We need 100,000 a year of the inner half of a toy robot's left shin, which joins its outer half on the leg's middle plane and connects thigh to foot. From the hip axis, the ankle axis is 78 mm down, with a 3 mm pin that reaches 19 mm inward from the middle plane and that this piece must hold and keep in; 10 mm behind it the foot's second 3 mm pin, for the parallel link, reaches 15 mm inward, and this piece must keep that in too; the foot's column is 23 mm wide and tilts 7° each way. At the top, 29 mm down, the thigh's neck enters, from 17 mm ahead of the hip to 14.8 behind and 7.5 inward, with a lip below it that stands out 2.5 mm in front and 1.3 behind; a knee guard is glued on in front, on a 2.4 mm peg 30 mm ahead and 45.4 down, the other leg's middle passes 49 mm away, and a child may pull the leg down with 90 N.

The thigh's lip and the ankle pin can both be trapped when two half shells close, so I split the load between them and mould this one in ABS with 2 mm walls.

The top closes round the thigh's neck with 0.1 mm of room inward and 0.2 mm in front and behind, and sits over the lip. Half of the 90 N on some 25 mm² of lip is under 2 MPa. Cement there takes out the play.

At the bottom an arch leaves the foot free to tilt. The cheek beside it carries a 6 mm boss, 0.25 mm from the foot's column, with a blind, drafted hole, about 3.2 mm at its mouth. Its floor lies 0.4 mm beyond the pin's end. The cheek itself stands 0.8 mm beyond the end of the link's pin and keeps that in. The core forms the arch, so no side core is needed.

Two screws enter from this side, where the other leg hides their wells. Three raised ribs shape the calf. They bring it to 22.2 mm from the middle, so the legs pass with 4.6 mm between them.

The model, in CadQuery:

```python
"""Left shin inner. Heights are drawn from the floor; the finished part has its origin on the hip axis, in the leg's middle plane. Forward is -y, inward is -x."""

from itertools import accumulate
from math import cos, hypot, radians, sin, tan
import cadquery as cq

ANKLE_Z = 31
HIP_Z = 109
WALL = 2
DRAFT = 0.6
SHUT_OFF = 3.5  # lean of the faces on which cavity and core close
SCREW_HOLE = 2.6
SCREW_WELL = 5
SCREW_SEAT = 1.8  # floor under a screw's head
WELL_BOSS_D = 7.4
PEG_D = 2.4
PEG_PLAY = 0.06  # room for solvent cement
PIN_D = 3  # link, ankle and foot pins


def rcos(angle):
    return cos(radians(angle))


def rsin(angle):
    return sin(radians(angle))


def rect(u0, u1, v0, v1, r=0):
    return [(u0, v0, r), (u1, v0, r), (u1, v1, r), (u0, v1, r)]


def inset_points(points, inset):
    pairs = list(zip(points, [*points[1:], points[0]]))
    turn = 1 if sum(p[0] * q[1] - q[0] * p[1] for p, q in pairs) > 0 else -1
    ways = [cq.Vector(q[0] - p[0], q[1] - p[1]).normalized() for p, q in pairs]
    moved = []
    for k, p in enumerate(points):
        a, b = ways[k - 1], ways[k]
        shift = cq.Vector(-a.y - b.y, a.x + b.x) * (turn * inset / (1 + a.dot(b)))
        convex = 1 if a.cross(b).z * turn > 0 else -1
        moved.append((p[0] + shift.x, p[1] + shift.y, max(p[2] - convex * inset, 0.3) if len(p) > 2 and p[2] else 0))
    return moved


def contour(points, level, inset=0):
    """The edges, at x = level, of an outline of corners (y, z) or (y, z, radius)."""
    points = inset_points(points, inset)
    corners, stops = [cq.Vector(level, y, z) for y, z, _ in points], []
    for k, c in enumerate(corners):
        a, b, r = (corners[k - 1] - c).normalized(), (corners[(k + 1) % len(corners)] - c).normalized(), points[k][2]
        half = a.getAngle(b) / 2
        stops.append([c + a * (r / tan(half)), c + (a + b).normalized() * (r / sin(half) - r), c + b * (r / tan(half))] if r else [c])
    edges = []
    for here, there in zip(stops, [*stops[1:], stops[0]]):
        if len(here) == 3:
            edges.append(cq.Edge.makeThreePointArc(*here))
        if (here[-1] - there[0]).Length > 1e-5:
            edges.append(cq.Edge.makeLine(here[-1], there[0]))
    return edges


def ruled(contours):
    """The solid through a row of contours, with flat faces wherever they can be flat."""
    faces = [cq.Face.makeFromWires(cq.Wire.assembleEdges(c)) for c in (contours[0], contours[-1])]
    for low, high in zip(contours, contours[1:]):
        for e, f in zip(low, high):
            a, b, c, d = e.startPoint(), e.endPoint(), f.endPoint(), f.startPoint()
            flat = e.geomType() == f.geomType() == "LINE" and abs((b - a).cross(d - a).normalized().dot(c - a)) < 1e-8
            faces.append(cq.Face.makeFromWires(cq.Wire.makePolygon([a, b, c, d], close=True)) if flat else cq.Face.makeRuledSurface(e, f))
    return cq.Workplane(obj=cq.Solid.makeSolid(cq.Shell.makeShell(faces)))


def stack(points, steps):
    """An outline carried through steps of (level, inset)."""
    return ruled([contour(points, level, inset) for level, inset in steps])


def pad(points, start, end, draft=DRAFT):
    """An outline extruded from start to end; it narrows by the draft, or widens if that is negative."""
    return stack(points, [(start, 0), (end, abs(end - start) * tan(radians(draft)))])


def lathe(at, profile):
    """A profile of (radius, level), revolved about the line along x through at."""
    plane = cq.Plane(origin=(0, *at), xDir=(0, rcos(37), rsin(37)), normal=(0, rsin(37), -rcos(37)))
    points = [(0, profile[0][1]), *profile, (0, profile[-1][1])]
    return cq.Workplane(plane).polyline(points).close().revolve(360, (0, 0), (0, 1))


def post(at, d, start, end, draft=DRAFT):
    return lathe(at, [(d / 2, start), (d / 2 - abs(end - start) * tan(radians(draft)), end)])


def depth(body, at):
    """The distance from the seam at which a line toward -x leaves the body."""
    line = cq.Edge.makeLine(cq.Vector(0, *at), cq.Vector(-60, *at))
    return max(-v.X for v in line.intersect(body.val()).Vertices())


def curve(rows, column):
    """A smooth curve through one column of the rows, which never overshoots them."""
    ts, vs = [r[0] for r in rows], [r[column] for r in rows]
    rates = [(vs[k + 1] - vs[k]) / (ts[k + 1] - ts[k]) for k in range(len(ts) - 1)]
    slopes = [rates[0], *(2 * p * q / (p + q) if p * q > 0 else 0 for p, q in zip(rates, rates[1:])), rates[-1]]

    def value(t):
        t = min(max(t, ts[0]), ts[-1])
        k = max(i for i in range(len(ts) - 1) if ts[i] <= t)
        h = ts[k + 1] - ts[k]
        s = (t - ts[k]) / h
        return (1 + 2 * s) * (1 - s) ** 2 * vs[k] + s * (1 - s) ** 2 * h * slopes[k] + s * s * (3 - 2 * s) * vs[k + 1] + s * s * (s - 1) * h * slopes[k + 1]

    return value


def quarter(rim, crown, corner, n, lean=0.025):
    """A quarter of a section, from the parting line to the crown. n: 2 is an ellipse, 5 nearly square."""
    k = (8 * 2 ** (-1 / n) - 4) / 3
    inward = (crown - corner).normalized() * min(lean * k * (corner - rim).Length, 0.3 * (crown - corner).Length)
    return cq.Edge.makeBezier([rim, rim + (corner - rim) * k + inward, crown + (corner + inward - crown) * k, crown])


def hull(rows, wall=0, n=(2, 2), open_ends=(False, False), sections=16):
    """Half of a sculpted body, on the +x side of its parting level. Rows: (place along it, from, to, height).
    With a wall it is the room inside, which runs past the open ends; a negative wall gives a larger body."""
    lines = [curve(rows, c) for c in (1, 2, 3)]
    first, last = rows[0][0] + (-1 if open_ends[0] else wall), rows[-1][0] - (-1 if open_ends[1] else wall)
    ball = [(wall * rsin(a), wall * rcos(a)) for a in range(-80, 81, 10)]
    pick = min if wall >= 0 else max
    fine = [(t, *(s * pick(s * f(t + dt) - dw for dt, dw in ball) for f, s in zip(lines, (-1, 1, 1)))) for t in (first + (last - first) * k / 240 for k in range(241))]
    fine = [r for r in fine if r[3] > 0.4 and r[2] - r[1] > 2]
    run = [0, *accumulate(hypot(b[0] - a[0], max(abs(q - p) for p, q in zip(a[1:], b[1:]))) for a, b in zip(fine, fine[1:]))]
    even = [fine[min(range(len(run)), key=lambda i: abs(run[i] - run[-1] * k / (sections - 1)))] for k in range(sections)]
    base, wires = -0.6 - 0.2 * wall, []
    for t, u0, u1, h in even:
        tilt = 0.02 * (even[0][0] + even[-1][0] - 2 * t) / (even[-1][0] - even[0][0])  # draft on the end faces
        point = lambda u, w: cq.Vector(w, u, t + tilt * w)
        middle = (u0 + u1) / 2
        arcs = [quarter(point(u, base), point(middle, h), point(u, h), power) for u, power in zip((u0, u1), n)]
        wires.append(cq.Wire.assembleEdges([*arcs, cq.Edge.makeLine(point(u1, base), point(u0, base))]))
    return cq.Workplane(obj=cq.Solid.makeLoft(wires))


def faceted(sections, wall=0, open_ends=(False, False)):
    """Half of a faceted body on the +x side. Sections: (z, corners (x, y) from the front seam to the rear seam, with y alone for the first and last)."""
    contours = []
    for k, (z, corners) in enumerate(sections):
        back = -1 - 1.2 * wall
        points = inset_points([(back, corners[0]), *corners[1:-1], (back, corners[-1])], wall)
        end = (k == 0) - (k == len(sections) - 1)
        z += end * (-1 if end and open_ends[k > 0] else wall)
        ring = [cq.Vector(x, y, z + 0.015 * end * x) for x, y, _ in points]  # draft on the end faces
        contours.append([cq.Edge.makeLine(p, q) for p, q in zip(ring, [*ring[1:], ring[0]])])
    return ruled(contours)


def bead(rows, z, high, wide, start, n=(2, 2)):
    """A rib that runs round a hull at that height, from start, where it fades out."""
    u0, u1, h = (curve(rows, c) for c in (1, 2, 3))
    wires = []
    for dz, out in ((-wide / 2 - 0.2, -0.5), (-wide / 4, high), (wide / 4, high), (wide / 2 + 0.2, -0.5)):
        t = z + dz
        point = lambda u, w: cq.Vector(w, u, t)
        ends, middle = (start, u1(t) + out), (u0(t) + u1(t)) / 2
        a, b = (quarter(point(u, -0.8), point(middle, h(t) + out), point(u, h(t) + out), power) for u, power in zip(ends, n))
        wires.append(cq.Wire.assembleEdges([a, b, cq.Edge.makeLine(b.startPoint(), a.startPoint())]))
    return cq.Workplane(obj=cq.Solid.makeLoft(wires, True))


THIGH_NECK = (-17, 14.8, -7.5)  # front, back and inner side
SHIN_TOP = 80
SHIN_TOP_FALL = 0.55  # from the seam to the end of the thigh's opening, where cavity and core close
CALF = [(36, -14, 23, 15.5), (42, -16, 26, 18), (50, -18, 29, 20.4), (58, -19, 30, 21), (66, -20, 27.5, 19.2), (72, -20, 23, 16.2), (76, -20, 19.7, 13.8)]
CALF_N = (2.6, 2.6)
CALF_RIBS_Z = (52, 60.3, 68)
SHIN_COLLAR = [(70, -26.5, 18.9, 14.9), (SHIN_TOP, -26.5, 18.9, 14.9)]
SHIN_FRONT = [(20, -34, 14.6, 17.8), (35, -34, 14.6, 17.8), (51, -30.5, 10.7, 14.6), (60.4, -35.5, 11.3, 13.8)]  # height, front, half width there and at the side
SHIN_ARCH = [(-40, 15), (-40, 35), (-17, 35, 3), (-9, 21, 8), (9, 21, 8), (11.4, 30), (11.4, 37.3), (36, 37.3), (36, 15)]
ANKLE_BOSS = (16.5, 21.8)  # diameter, reach
SHIN_SCREWS = [(21, 56.2), (-22, 44.5)]
SHIN_PEGS = [(-10, 67)]
KNEE = [(60.7, -38.3, 9.3, 12, -34), (66, -39.5, 9.5, 13.3, -33.5), (80, -41.5, 9.5, 14.6, -33.5), (88, -41.5, 8.5, 14.2, -33.5), (96, -38.5, 7.2, 12.4, -32), (100, -34.5, 5.6, 9.4, -30.5)]  # height, front, its half width, half width, where that begins
KNEE_BACK = -26.8
KNEE_WALL = 1.5
KNEE_WINDOW = rect(-46, -34.2, 66.4, 86)
KNEE_RIBS = 5
LOUVRE_TOP = 87.3
LOUVRE_BACK = -15
KNEE_PEG = (-30, 63.6)
COLUMN = [(-11.5, -6, 2), (11.5, -6, 2), (11.5, 17, 5), (-11.5, 17, 5)]


def knee_section(z, back, inset=0):
    low, high = next((a, b) for a, b in zip(KNEE, KNEE[1:]) if z <= b[0])
    _, front, flat, wide, corner = (a + (b - a) * (z - low[0]) / (high[0] - low[0]) for a, b in zip(low, high))
    return z, [front + inset, (flat - 0.45 * inset, front + 0.7 + inset), (wide - inset, corner + 0.45 * inset), (wide - inset + 0.2, back), back + 0.3]


def shin_front(wall):
    return faceted([(z, [y, (flat, y + 0.7), (wide, -10), (wide, 14), 15.2]) for z, y, flat, wide in SHIN_FRONT], wall, (wall > 0, False))


def shin_skin():
    """The outside and room of a shin's +x half, before its screws."""
    calf = lambda wall, **more: hull(CALF, wall, n=CALF_N, sections=12, **more)
    collar = lambda wall, **more: hull(SHIN_COLLAR, wall, n=(5.2, 5.2), sections=2, **more)
    low, high = KNEE_WINDOW[0][1], KNEE_WINDOW[2][1]
    pitch = (high - low) / KNEE_RIBS
    under = KNEE_WALL + 0.2
    louvres = [(low + pitch * k + dz, deep) for k in range(KNEE_RIBS) for dz, deep in ((0, 1.1), (0.9, 0), (2.9, 0))]
    d, reach = ANKLE_BOSS
    ankle = (0, ANKLE_Z)

    outside = calf(0)
    for z in CALF_RIBS_Z:
        outside = outside.union(bead(CALF, z, 1.2, 2.2, start=-7, n=CALF_N))
    spine = calf(-1.6).intersect(pad(rect(12, 40, 36.6, 76.3), -0.3, 9, 1))
    top = collar(0).intersect(stack(rect(-50, 50, 50, SHIN_TOP), [(-1, 0), (8, SHIN_TOP_FALL), (20, SHIN_TOP_FALL + 0.15)]))
    knee = faceted([knee_section(z, LOUVRE_BACK, under + deep) for z, deep in [(59, 0), (65.4, 0), *louvres, (high, 1.1), (LOUVRE_TOP, 0.2)]])
    knee = knee.intersect(pad(rect(-50, LOUVRE_BACK, 50, LOUVRE_TOP), -1.5, 20, SHUT_OFF))  # the top edge leans, behind the knee guard
    outside = (
        outside.union(spine)
        .union(top)
        .union(shin_front(0))
        .union(knee)
        .union(lathe(ankle, [(d / 2, 15), (d / 2 - 0.1, reach - 1.2), (d / 2 - 1.3, reach)]))
        .union(shin_front(-0.35).intersect(pad(rect(-40, -25, 35.6, 39.6), -0.3, 3.8)))
    )

    above = cq.Workplane("XY", origin=(0, 0, SHIN_COLLAR[0][0] + WALL)).rect(600, 600).extrude(300)
    knee_room = faceted([knee_section(z, -12, under + 2.3) for z in (57.9, 66, 80, 88)])
    knee_room = knee_room.cut(pad(rect(KNEE_BACK + 0.8, 0, SHIN_TOP - WALL, SHIN_TOP - 0.1), -2, 20, -DRAFT))
    room = (
        calf(WALL, open_ends=(True, False))
        .union(collar(WALL, open_ends=(True, False)).intersect(above))
        .union(shin_front(WALL))
        .union(knee_room)
        .union(pad(rect(KNEE_BACK + 0.2, LOUVRE_BACK + 0.5, SHIN_TOP - 0.2, 95), -0.4, 20))
        .union(pad(SHIN_ARCH, -0.4, 25))
        .union(post(ankle, d - 3.8, 10, reach - WALL))
        .cut(post(ankle, 6, COLUMN[1][0] + 0.25, 25, -DRAFT))
        .union(post(ankle, PIN_D + 0.22, 10, reach - 2.4))
        .union(post(KNEE_PEG, PEG_D + PEG_PLAY, 5, 14, 0))
    )
    return outside, room


front, back, inner = THIGH_NECK
outside, room = (shape.mirror("YZ") for shape in shin_skin())
room = room.union(pad(rect(front - 0.12, back + 0.12, 75, 82), 0.4, inner - 0.1))
half = cq.Workplane("YZ").rect(600, 600).extrude(-300)
outside = outside.intersect(half)

# screw wells and peg sockets
floors = [-max(min(depth(room, p) - 0.2, 24), 0) for p in SHIN_PEGS]
for p in SHIN_SCREWS:
    room = room.cut(post(p, WELL_BOSS_D, 0.5, -45, -DRAFT))
    room = room.union(post(p, SCREW_HOLE, 1, -SCREW_SEAT - 0.5))
    outside = outside.cut(post(p, SCREW_WELL, -SCREW_SEAT, -45, -DRAFT))
for p, floor in zip(SHIN_PEGS, floors):
    room = room.cut(post(p, PEG_D + 2.2, 0.5, -45, -DRAFT))
    room = room.union(post(p, PEG_D + PEG_PLAY, 0.5, floor))

result = outside.cut(room.intersect(half)).translate((0, 0, -HIP_Z))
```
